Background: a grater's clamp pushes a steel disc up under the tabletop. The disc needs a soft face that doesn't mark the wood or slip. Heights are from the disc's lowest face.

What it has to suit:
- Disc: 25 mm across. Its rim is flat, from 3 to 5.5 mm high, and 16.5 mm across inside; the middle is dished down.
- The clamp screw's tip stands 4.7 mm high in that dish and turns while the disc stands still.
- The clamp's post is 15.1 mm from the disc's axis.
- Opened fully, the pad comes down on the metal jaw, which should meet the soft part first.
- Clamping force 1,550 N.
- Fitted by hand and replaceable, without glue.
- Kitchen grease and damp.
- 50,000 a year.

Nitrile rubber (NBR) grips wood and can be stretched over the disc, so the cap needs no glue. It stands both damp and kitchen grease; EPDM stands damp too, but fats and oils swell and soften it. Nitrile ages sooner in sunlight, from which the table shades it. The cap is compression moulded.

The face is 2 mm thick and 28.5 mm across, which leaves 0.85 mm to the post. It lies flat on the disc's rim at 5.5 mm, a level 0.8 mm above the screw's tip while the pad is unloaded. The rim's ring of 277 mm² carries the clamp's force: 1,550 / 277 = 5.6 MPa in the rubber, whose set over time is to be tested.

That pressure squeezes rubber of 60 Shore A by about a third, some 0.6 mm, and the face sinks as far toward the tip. About half of what is squeezed out goes inward and thickens the 214 mm² inside the ring by 0.6 x 277 / 2 / 214 = 0.4 mm. Together that is 1.0 mm, 0.2 mm more than a face flat underneath would have, so the turning tip would rub on it at full force. The face therefore has a recess underneath, over the tip, 8 mm across and 1 mm deep. It makes the room 1.8 mm, of which 0.8 mm is left at full force. Round the tip, which is 5 mm across, it leaves 1.5 mm, since the rubber closes in from the sides too.

A lip reaches 1.2 mm in under the disc's rim and holds the cap on. That undercut is small enough to strip off the mould's core. The lip runs down to 0.5 mm below the disc's lowest face, so rubber lands on the jaw before steel does. Its outer edges are rounded, 1 mm above and 2.2 mm below.

In CadQuery:

```python
"""Pad cap, of nitrile rubber (NBR)."""

import cadquery as cq

DISC_D = 25
DISC_T = 2.5
DISC_DISH = 3
CAP_D, CAP_DROP = 28.5, 0.5
CAP_T, CAP_LIP = 2, 1.2
RECESS_D, RECESS_H = 8, 1  # keeps the squeezed face off the screw's turning tip


def rounded(*points):
    """A polygon; a third number rounds that corner."""
    corners = [p[:2] for p in points]
    shape = cq.Sketch().polygon(corners + corners[:1])
    for u, v, r in (p for p in points if len(p) == 3):
        shape = shape.reset().vertices(cq.selectors.NearestToPointSelector((u, v, 0))).fillet(r)
    return shape.reset()


seat, rim, top = DISC_DISH + DISC_T, DISC_D / 2, DISC_DISH + DISC_T + CAP_T
cap = (
    cq.Workplane("XZ")
    .placeSketch(rounded((0, top), (CAP_D / 2, top, 1), (CAP_D / 2, -CAP_DROP, 2.2), (rim - CAP_LIP + 0.4, -CAP_DROP),
                         (rim - CAP_LIP, DISC_DISH, 0.4), (rim, DISC_DISH), (rim, seat),
                         (RECESS_D / 2, seat), (RECESS_D / 2, seat + RECESS_H), (0, seat + RECESS_H)))
    .revolve(360, (0, 0, 0), (0, 1, 0))
)

result = cap
```
